- Shields the slewing motor of an excavator's rock grapple from stones and knocks from behind and from the sides.
- Datum: the motor's upright axis and the top face of the head plate it stands on.
- Motor: flange 130 mm square with 13 mm corner radii, body 104 mm across, top 187 mm above the datum face.
- Below, the guard joins a steel drum with a 5 mm wall. The drum runs round the motor's axis at an outside radius of 97.2 mm for 113°, then straight on at both ends. Its top edge is level with the datum face and it reaches 92 mm down.
- The motor's hoses and valve block are on the side away from the drum's curve and must stay within reach.
- Outdoors, in salt water and grit.
- 40 a year.

The guard has to follow the drum, take knocks and leave one side open. A single strip of 6 mm S355 does this: laser-cut, rolled to one radius and welded to the drum. A folded box would need several bends and would not lie against the curve.

The inside radius is 97.2 mm, the drum's own outside radius, so the strip lies flat on it. The flange's corners reach 86.5 mm from the axis, which leaves 10.7 mm. After the 113° bend, a straight leg of 90 mm runs along each flank of the drum. It ends 21 mm past the motor's axis, so the back and most of each side are covered.

The strip is 228 mm high. Its lower 40 mm lap the drum and give room for the weld; the other 188 mm end 1 mm above the motor. The side toward the hoses stays open, and so does the top, so a stone falling straight down is not stopped.

Bare S355 rusts in salt water, and soonest between strip and drum. The lap is therefore welded shut all round, and guard and drum are then painted together.

The model, in FreeCAD:

```python
"""Motor guard.

The origin lies on the grapple's slewing axis, 277.5 from the motor's axis, and level with the strip's lower edge,
40 below the head plate's top face. z points up, y from the slewing axis to the motor.
"""

import math
import FreeCAD as App
import Part
from FreeCAD import Vector

WELD_FIT = 0.4  # play on the diameter between the head plate's rim and the drum
MODULE = 5
RING_TEETH = 94
PINION_TEETH = 17
MOTOR_Y = MODULE * (RING_TEETH + PINION_TEETH) / 2  # from the slewing axis to the motor's axis
HEAD_T = 40
DRUM_D = 502
DRUM_T = 5
HEAD_D = DRUM_D - 2 * DRUM_T - WELD_FIT  # the round of the head plate, on whose rim the drum sits
LOBE_R = 92  # at the back, head plate and drum run out round the motor and its pinion
MOTOR_GUARD_T, MOTOR_GUARD_LEG = 6, 90
MOTOR_L = 188


def ray(length, angle):
    return Vector(length * math.cos(math.radians(angle)), length * math.sin(math.radians(angle)), 0)


MOTOR_AT = Vector(0, MOTOR_Y, 0)
LOBE_ANGLE = math.degrees(math.acos((HEAD_D / 2 - LOBE_R) / MOTOR_Y))  # half the lobe's arc
DRUM_OUT = WELD_FIT / 2 + DRUM_T
MOTOR_GUARD_H = HEAD_T + MOTOR_L


def draw_course(radius):
    """Draws a leg, the arc round the motor and the other leg, and gives the edges and the course's two ends."""
    a = MOTOR_AT + ray(radius, 90 + LOBE_ANGLE)
    b = MOTOR_AT + ray(radius, 90 - LOBE_ANGLE)
    start = a - ray(MOTOR_GUARD_LEG, LOBE_ANGLE)
    end = b + ray(MOTOR_GUARD_LEG, -LOBE_ANGLE)
    edges = [
        Part.LineSegment(start, a).toShape(),
        Part.Arc(a, MOTOR_AT + ray(radius, 90), b).toShape(),
        Part.LineSegment(b, end).toShape(),
    ]
    return edges, start, end


face, face_start, face_end = draw_course(LOBE_R + DRUM_OUT)
back, back_start, back_end = draw_course(LOBE_R + DRUM_OUT + MOTOR_GUARD_T)
profile = Part.Wire(
    face
    + [Part.LineSegment(face_end, back_end).toShape()]
    + back[::-1]
    + [Part.LineSegment(back_start, face_start).toShape()]
)
guard = Part.Face(profile).extrude(Vector(0, 0, MOTOR_GUARD_H))

result = guard
Part.show(result)
```
